- One half of a clamp that leads a 22 mm corrugated hose along a robot's arm. The hose has to slide a little as the arm bends.
- Datum: the arm's shoulder axis at x 0, x along the arm, z toward the hose.
- Arm section at x 132: a full oval, 64.6 mm wide and 86.5 mm high, middle at y −131.5, z 0, slimmer toward larger x. It is painted and must not be drilled.
- Hose centre: y −131.5, z 67.7, running along x.
- The other half meets this one at y −131.5 and brings two 2.9 mm tapping screws, along y, at z ±50.7. This half lies on the +y side and takes their threads.
- Load: light tugs from the hose.
- Wiped daily. Yearly need: 200.

The inside has to follow a tapering oval, which printing does at no extra cost, so this is PA12 from the powder bed, painted.

The band is 22 mm wide and 3.5 mm thick, enough to bend round the arm when the screws draw it shut. Its bore copies the arm with 0.05 mm of play, and because the arm tapers the band can't creep toward the thicker end. It stops 0.5 mm short of the parting plane, so the two halves pull on the arm and not on each other.

Half of the hose's eye is part of the piece: 23 mm bore for a 22 mm hose, which lets it slide, with 3.5 mm round it.

At both ends an ear carries a 2.3 mm pilot hole, 12.5 mm long, for the tapping screw. The upper one lies between arm and hose, so one screw closes band and eye together, with about 4 mm of nylon between pilot and eye.

CAD program (build123d, mm):

```python
"""Lower clamp. side 1: the half with the pilot holes; side -1: the half under the screw heads."""

import math
from bisect import bisect
from dataclasses import dataclass
from itertools import accumulate
from build123d import *

@dataclass(frozen=True)
class Joint:
    """The sizes of a twin-joint housing and of both its joints. In a joint, z = 0 is the housing's nose and +z the output."""

    name: str
    barrel: float  # housing diameter
    nose: float  # its diameter at a seam
    barrel_nose: float  # from the leg's axis to the barrel's nose
    leg_nose: float  # from the barrel's axis to the leg's nose
    cap_end: float  # from the leg's axis to the end of the cap
    cap_face: float  # diameter of the cap's end
    cap_plane: float  # where the cap's slanted seat crosses the barrel's axis
    ring: float  # output flange: diameter, height, bore for the link's spigot
    ring_h: float
    spigot: float
    ring_screws: tuple  # count, thread, length
    gear_size: int  # strain wave unit of the high-torque series, catalogue sizes
    gear: float
    gear_l: float
    gear_pcd: float
    gear_screws: tuple
    gear_grams: int
    out: float
    out_pcd: float
    out_screws: tuple
    stator: float  # frameless motor, catalogue sizes
    stack: float
    winding: float
    air_gap: float
    rotor_bore: float
    motor_nm: float
    motor_grams: int
    motor_lead: float  # diameter of the cores to the motor
    motor_poles: tuple  # count and pitch, a core to each: a screw terminal for 1.5 mm2 and 17.5 A, or a plug with two poles a phase
    bus_poles: int  # of the bus plugs, a core to each: 48 V and its return share all but the two for CAN
    jumper_poles: tuple  # count and pitch, of the lead between a housing's two boards. The wrist's lies behind the fuse, and has a plug that fits nowhere before it
    jumper_lead: float  # diameter of its cores
    case: float  # motor case: diameter, flange
    case_flange: float
    bearing: tuple  # name, bore, outside, width; both sides sealed (2RS)
    shaft_seal: tuple  # keeps the gear's grease from bearings, motor and brake: outside, width
    shaft_bore: float
    tube: tuple  # cable tube: outside, bore
    bush: tuple  # carries the tube's rear end in the rotor shaft: outside, length
    star: tuple  # brake star: root and tip diameters
    sunk: float  # the star's back lies this deep in the end plate
    lining: float  # outside of the friction washers on both faces of the star
    spring: tuple  # the two-turn wave spring that presses them: outside, sheet, newtons, fitted and free height
    board: float  # drive board: diameter, circle of its posts, their thread and heights
    post_pcd: float
    post: float
    posts: tuple
    rated: float  # N m: the gear's greatest average torque, which the motor gives all day at 65% efficiency
    peak: float
    speed: float  # degrees a second

    @property
    def gear_back(self):
        return -RECESS - self.gear_l

    @property
    def seat(self):
        return self.gear_back - self.case_flange

    @property
    def motor_front(self):
        return self.gear_back - CASE_FLOOR

    @property
    def plate_front(self):
        return self.motor_front - self.winding - 2 * WINDING_GAP

    @property
    def plate_back(self):
        return self.plate_front - PLATE_T

    @property
    def stack_mid(self):
        return (self.motor_front + self.plate_front) / 2

    @property
    def star_back(self):
        return self.plate_back + self.sunk

    @property
    def star_floor(self):
        """The brake star runs in a recess of the end plate."""
        return self.star_back + STAR_T + RUN_GAP

    @property
    def clutch_back(self):
        """Behind the star lie a friction washer, the wave spring, its shim and its retaining ring."""
        return self.star_back - LINING_T - self.spring[3] - SHIM - CIRCLIP[0]

    @property
    def shaft_end(self):
        return self.clutch_back - CODE_T

    @property
    def rear_bearing(self):
        """Its front face, which reaches into the windings."""
        return self.star_floor + LIP + END_FLOAT + self.bearing[3]

    @property
    def reader_front(self):
        return self.shaft_end - RUN_GAP

    @property
    def tube_end(self):
        return self.reader_front - READER_T - RUN_GAP - CODE_T

    @property
    def board_faces(self):
        """Where the two boards and the cap rest on the posts."""
        return [self.plate_back - sum(self.posts[: k + 1]) - k * BOARD_T for k in range(3)]

    @property
    def ring_top(self):
        return SEAM + self.ring_h

    @property
    def ring_screw_z(self):
        return (WEB_TOP + self.ring_top) / 2


PLUG_PITCH, BUS_LEAD = 2, 1.4  # the bus's cores are 0.5 mm2, the largest that the plugs' contacts take
ELBOW = Joint("Elbow", barrel=104, nose=98, barrel_nose=57, leg_nose=126, cap_end=68, cap_face=70, cap_plane=31, ring=95, ring_h=14, spigot=87, ring_screws=(12, 4, 10),
              gear_size=20, gear=90, gear_l=29, gear_pcd=84, gear_screws=(12, 3, 35), gear_grams=810, out=70, out_pcd=62, out_screws=(16, 3, 12),
              stator=70, stack=18, winding=28, air_gap=51, rotor_bore=40, motor_nm=1.25, motor_grams=380, motor_lead=1.8, motor_poles=(3, 3.5), bus_poles=10, jumper_poles=(10, PLUG_PITCH), jumper_lead=BUS_LEAD, case=76, case_flange=4,
              bearing=("6804", 20, 32, 7), shaft_seal=(28, 4), shaft_bore=15, tube=(14, 11), bush=(16, 15), star=(28, 38), sunk=2.4, lining=28, spring=(26, 0.45, 210, 1.3, 2.8),
              board=70, post_pcd=61, post=3, posts=(15, 12, 12), rated=64, peak=107, speed=150)
SEAM = 0.5  # between nose and output flange
RECESS = 4  # the gear's output face lies this far inside the nose
WEB_TOP = 3.5  # floor of the output flange
WINDING_GAP = 1
CASE_FLOOR, PLATE_T = 2.5, 6  # the walls before and behind the motor
END_FLOAT = 0.2  # the rear bearing finds its own place, and is bonded there
LIP = 1
RUN_GAP = 0.5
STAR_T = 2
CODE_T = 1.5
READER_T = 2
TIGHT = 0.02  # press fits, on the diameter
LEAD = 0.5  # lead-in chamfers
LINING_T = 0.8
SHIM = 0.3  # chosen in steps of 0.1 until the star slips at its torque, within 5%
CIRCLIP = (0.5, 0.6, 0.35)  # thick, its groove's width and depth
BOARD_T = 2
UPPER_ROWS = [(0, -148, -88, 46, 3.2), (50, -160, -85, 50, 3.2), (100, -163, -94, 46, 3.2), (150, -164, -101, 42, 3.2), (230, -163, -103, 39, 3.2), (310, -158, -99, 38, 3.2), (370, -152, -87, 39, 3.2), (415, -146, -76, 40, 3.2), (455, -138, -78, 36, 3.2)]
FORE_ROWS = [(150, -42, 42, 42, 2), (185, -42, 49, 44, 2.1), (220, -28, 66, 45, 2.3), (260, 12, 84, 40, 2.7), (300, 40, 97, 34, 3.2), (350, 50, 106, 30, 3.2), (410, 57, 112, 28, 3.2), (460, 66, 114, 29, 3.2), (495, 70, 111, 27, 3.2)]
HOSE = 22
BAND_W, BAND_T, BAND_GAP = 22, 3.5, 0.5
BAND_PLAY = 0.05  # on the links; the round clamp is drawn tight
FAIRLEAD = (26, 32, 35)  # the elbow clamp's eye, which the hose slides through: throat, mouths, outside
EAR = (14, 13, 5)  # wide, high, and 1 more than from the band's outer face to its screw's axis
BANDS = {"Lower clamp": 132, "Upper clamp": 322, "Elbow clamp": 106, "Can": 400}  # along their links
CAN = (60, 340, 425)  # diameter, from, to
CAN_SCREWS = 24
CAN_WALL, CAN_NECK, LID_PILOT = 3, 10, 1.5
CLIP, CLIP_LIP = (HOSE + 9, 4), 1.2  # the hose's clip: diameter, wide; the lip that it catches behind
DOWN = (Align.CENTER, Align.CENTER, Align.MAX)


def turned(points, at=Plane.XY, mode=Mode.ADD):
    """Revolves a half section of (diameter, z) points about the plane's z; a third number chamfers that corner, or rounds it if it is negative."""
    with BuildSketch(Plane(at.origin, at.x_dir, -at.y_dir), mode=Mode.PRIVATE) as half:
        Polygon(*[(p[0] / 2, p[1]) for p in points], align=None)
        for d, z, size in (p for p in points if len(p) > 2):
            corner = half.vertices().sort_by_distance((d / 2, z, 0))[0]
            chamfer(corner, size) if size > 0 else fillet(corner, -size)
    return revolve(half.sketch, Axis(at.origin, at.z_dir), mode=mode)


def section(x, y0, y1, half, n):
    """A link's outline across X: y0 to y1 wide, 2 x half high; n is 2 for an ellipse and more for a fuller one. Both sides lean in from z = 0, the casting's parting."""
    y, wide, lean, edges = (y0 + y1) / 2, (y1 - y0) / 2, math.tan(math.radians(2)) * half, []
    turns = [k * math.pi / 400 for k in range(401)]
    rise = [abs(math.sin(t)) ** (2 / n) if 0 < k < 400 else 0 for k, t in enumerate(turns)]
    for high in (half, -half):
        fine = [Vector(x, y + (wide - lean * r) * math.copysign(abs(math.cos(t)) ** (2 / n), math.cos(t)), high * r) for t, r in zip(turns, rise)]
        run = [0, *accumulate((b - a).length for a, b in zip(fine, fine[1:]))]
        spots = [(bisect(run, s := run[-1] * k / 12) - 1, s) for k in range(1, 12)]
        points = [fine[0], *(fine[i] + (fine[i + 1] - fine[i]) * ((s - run[i]) / (run[i + 1] - run[i])) for i, s in spots), fine[-1]]
        ways = [Vector(0, -lean, way * high).normalized() * (run[-1] / 12) for way in (1, -1)]
        edges.append(Edge.make_spline(points, ways, parameters=list(range(13)), scale=False))
    return Wire(edges)


def row_at(rows, x):
    """The row at x, on curves that pass through the given rows and never overshoot them."""
    rates = [[(v - u) / (b[0] - a[0]) for u, v in zip(a, b)] for a, b in zip(rows, rows[1:])]
    slopes = [rates[0], *([2 * p * q / (p + q) if p * q > 0 else 0 for p, q in zip(a, b)] for a, b in zip(rates, rates[1:])), rates[-1]]
    k = min(max(bisect([r[0] for r in rows], x) - 1, 0), len(rows) - 2)
    h = rows[k + 1][0] - rows[k][0]
    t = (x - rows[k][0]) / h
    return [(1 + 2 * t) * (1 - t) ** 2 * a + t * (1 - t) ** 2 * h * p + t * t * (3 - 2 * t) * b + t * t * (t - 1) * h * q for a, b, p, q in zip(rows[k], rows[k + 1], slopes[k], slopes[k + 1])]


def beam(rows, wall=0.0, span=None, count=20):
    """A smooth solid along X through rows, or the room inside that wall."""
    x0, x1 = span or (rows[0][0], rows[-1][0])
    wires = []
    for k in range(count):
        x, y0, y1, half, n = row_at(rows, x0 + (x1 - x0) * k / (count - 1))
        before, after = row_at(rows, x - 1), row_at(rows, x + 1)
        inset = [wall * math.hypot(1, (after[i] - before[i]) / 2) for i in (1, 2, 3)]
        wires.append(section(x, y0 + inset[0], y1 - inset[1], half - inset[2], n))
    return Solid.make_loft(wires)


def ring_of(pcd, count, z=0.0, start=0.0, facing=1):
    """Places on a bolt circle; facing -1 turns them to look down."""
    return [Rot(0, 0, start + k * 360 / count) * Pos(pcd / 2, 0, z) * Rot(90 - 90 * facing, 0, 0) for k in range(count)]


def on(plane, points):
    return [plane.location * Pos(*p) for p in points]


PITCH = {2: 0.4, 2.5: 0.45, 3: 0.5, 4: 0.7, 5: 0.8, 6: 1, 8: 1.25, 12: 1.75}


@dataclass
class Holes:
    """Like holes, each from its place along -z. kind: drilled (through), stopped, reamed, pocket (with a flat floor), tapped (through) or blind (tapped, and drilled three pitches deeper)."""

    places: list
    d: float
    depth: float
    kind: str = "drilled"
    sink: float = 0
    counterbore: tuple = ()
    fine: float = 0  # a pitch that isn't the coarse one


def drilled(*groups):
    for holes in groups:
        with Locations(*holes.places):
            Cylinder(holes.d / 2, holes.depth, align=DOWN, mode=Mode.SUBTRACT)
            if holes.kind == "blind":
                Cylinder((holes.d - PITCH[holes.d]) / 2, holes.depth + 3 * PITCH[holes.d], align=DOWN, mode=Mode.SUBTRACT)
            if holes.kind == "reamed":
                Cylinder(holes.d / 2 - 0.1, holes.depth + 0.5, align=DOWN, mode=Mode.SUBTRACT)
            if holes.kind in ("stopped", "reamed"):  # the drill's point
                r, floor = (holes.d / 2, holes.depth) if holes.kind == "stopped" else (holes.d / 2 - 0.1, holes.depth + 0.5)
                with Locations((0, 0, -floor)):
                    Cone(0, r, 0.6 * r, align=DOWN, mode=Mode.SUBTRACT)
            if holes.sink:
                with Locations((0, 0, LEAD)):
                    Cone(holes.d / 2, holes.sink / 2 + LEAD, (holes.sink - holes.d) / 2 + LEAD, align=DOWN, mode=Mode.SUBTRACT)
            if holes.counterbore:
                Cylinder(holes.counterbore[0] / 2, holes.counterbore[1], align=DOWN, mode=Mode.SUBTRACT)


def band_row(name):
    x = BANDS[name]
    if name == "Elbow clamp":
        return [x, -ELBOW.nose / 2, ELBOW.nose / 2, ELBOW.nose / 2, 2]
    return row_at(FORE_ROWS if name == "Can" else UPPER_ROWS, x)


def band_body(name, grow, extra=0.0):
    x0, x1 = BANDS[name] - BAND_W / 2 - extra, BANDS[name] + BAND_W / 2 + extra
    if name == "Elbow clamp":
        return Solid.make_cylinder(ELBOW.nose / 2 + grow, x1 - x0, Plane((x0, 0, 0), (0, 1, 0), (1, 0, 0)))
    return beam(FORE_ROWS if name == "Can" else UPPER_ROWS, -grow, (x0, x1), 4)


def hose_eye(name):
    """Where the hose passes a clamp, or enters the can."""
    x, y0, y1, half, _ = band_row(name)
    rise = {"Can": CAN[0] / 2 + 1, "Elbow clamp": FAIRLEAD[2] / 2 + 2 * EAR[2] - BAND_T}.get(name, HOSE / 2 + 2 * EAR[2])
    return Vector(x, (y0 + y1) / 2, half + BAND_T + rise)


def band_split(name):
    """A hose clamp parts through its eye; the can's band parts across."""
    x, y0, y1, _, _ = band_row(name)
    return Plane((x, (y0 + y1) / 2, 0), (1, 0, 0), (0, 0, 1) if name == "Can" else (0, 1, 0))


def band_screws(name, z=0.0):
    _, y0, y1, half, _ = band_row(name)
    reach = ((y1 - y0) / 2 if name == "Can" else half) + BAND_T + EAR[2] - 1
    return [at * Rot(180, 0, 0) for at in on(band_split(name), [(0, side * reach, z) for side in (-1, 1)])]


def can_end():
    """The outer face of the can's lid."""
    eye = hose_eye("Can")
    return Plane((CAN[2], eye.Y, eye.Z), (0, 0, 1), (1, 0, 0)).location


def lid_screws(z=0.0):
    return ring_of(2 * CAN_SCREWS, 3, z, 60)


name = "Lower clamp"
side = 1

eye = hose_eye(name)
along = Plane((0, eye.Y, eye.Z), (0, 1, 0), (1, 0, 0))
with BuildPart() as clamp:
    add(band_body(name, BAND_T))
    with Locations(*band_screws(name)):
        Box(BAND_W - 4, EAR[0], 2 * EAR[1])
    if name == "Can":
        mouth, bore, bosses = CAN[2] - CAN_WALL, CAN[0] - 2 * CAN_WALL, [can_end() * at for at in lid_screws(-CAN_WALL - LID_PILOT)]
        turned([(0, CAN[1]), (CAN[0], CAN[1], -6), (CAN[0], mouth), (0, mouth)], along)
        with Locations(eye - Vector(0, 0, CAN[0] / 2)):
            Box(BAND_W - 2, 34, 20)
        neck, lip = CAN[1] + CAN_NECK, CAN[1] + CAN_NECK - CLIP_LIP
        groove = [(HOSE + 1, lip - CLIP[1] - 0.4), (CLIP[0] + 0.4, lip - CLIP[1] - 0.4), (CLIP[0] + 0.4, lip), (CLIP[0] - 1, lip), (CLIP[0] - 1, neck, LEAD)]
        turned([(0, CAN[1]), (HOSE + 1, CAN[1]), *groove, (bore, neck), (bore, mouth), (0, mouth)], along, Mode.SUBTRACT)
        with Locations(*bosses):
            Cylinder(4, 14, align=DOWN)
        drilled(Holes(bosses, 2.3, 11))
    elif name == "Elbow clamp":
        (throat, mouth, outside), half = FAIRLEAD, BAND_W / 2 - 1
        with Locations(along.offset(eye.X)):
            Cylinder(outside / 2, 2 * half)
        turned([(0, -half), (mouth, -half), (throat, -half / 3, -8), (throat, half / 3, -8), (mouth, half), (0, half)], along.offset(eye.X), Mode.SUBTRACT)
    else:
        with Locations(along.offset(eye.X)):
            Cylinder(HOSE / 2 + BAND_T + 0.5, BAND_W - 2)
            Cylinder(HOSE / 2 + 0.5, BAND_W, mode=Mode.SUBTRACT)
    add(band_body(name, -TIGHT / 2 if name == "Elbow clamp" else BAND_PLAY, 1), mode=Mode.SUBTRACT)
    split(bisect_by=band_split(name).offset(side * BAND_GAP), keep=Keep.TOP if side > 0 else Keep.BOTTOM)
    drilled(Holes(band_screws(name), 2.3, EAR[1]) if side > 0 else Holes(band_screws(name, -EAR[1]), 3.2, EAR[1], counterbore=(6.2, 7)))

result = clamp.part
```
